Along the front edge of a walking robot's sensor head, a flat ABS plate 300 mm wide, 52 mm deep and 2 mm thick, runs a part that stiffens the plate and takes the head's knocks against walls, with up to 15 N. From the middle of the plate's top front edge, M2 screws come up 7 mm back, at 18.5 and 142 mm to each side, and their nuts must stay reachable from above; another piece begins 23.5 mm back, and a circuit board hangs 6.5 mm above the plate. One a year, used indoors.

Stiffness in a low space calls for flanges, and a stock channel already has them. A white PVC section, 21 mm wide and 4 mm high with 1 mm walls, is sawn to the plate's 300 mm and drilled in a jig.

It lies with its open side up, so the nuts sit between the flanges and a driver reaches them. It leaves 2.5 mm to the piece behind and 2.5 mm under the board.

The channel's second moment is about 25 mm⁴, against 35 for the plate. PVC is also somewhat stiffer than ABS, so the rail roughly doubles the plate's stiffness even if the two slide on each other. Its front flange lies flush with the plate's edge, so the plate takes a share of the push from a flat wall.

The part in build123d (millimetres):

```python
"""Head rail."""

from functools import cache
from build123d import *

M2_HOLE = 2.4
HEAD_ANGLE_T = 1.5
HEAD_L = 300
HEAD_W = 52
HEAD_FRONT = -HEAD_ANGLE_T - HEAD_W
RAIL_W, RAIL_H, RAIL_T = 21, 4, 1
SENSOR_HOLES = 37
END_SENSOR_X = -28
END_SENSOR_Y = 142
RAIL_SCREW_X = END_SENSOR_X - SENSOR_HOLES / 2
RAIL_SCREW_YS = (-END_SENSOR_Y, -SENSOR_HOLES / 2, SENSOR_HOLES / 2, END_SENSOR_Y)
RAIL_HOLES = [(y, HEAD_FRONT + RAIL_W / 2 - RAIL_SCREW_X) for y in RAIL_SCREW_YS]
UP = (Align.CENTER, Align.CENTER, Align.MIN)


@cache
def make_head_rail():
    """Shallow channel that stiffens the front edge of the head.

    Its origin is the middle of its underside, 10.5 mm behind the plate's front edge; x runs along that edge, y forward and z up.
    """
    with BuildPart() as rail:
        Box(HEAD_L, RAIL_W, RAIL_H, align=UP)
        with Locations((0, 0, RAIL_T)):
            Box(HEAD_L, RAIL_W - 2 * RAIL_T, RAIL_H, align=UP, mode=Mode.SUBTRACT)
        with Locations(*RAIL_HOLES):
            Cylinder(M2_HOLE / 2, RAIL_T, align=UP, mode=Mode.SUBTRACT)
    return rail.part


result = make_head_rail()
```
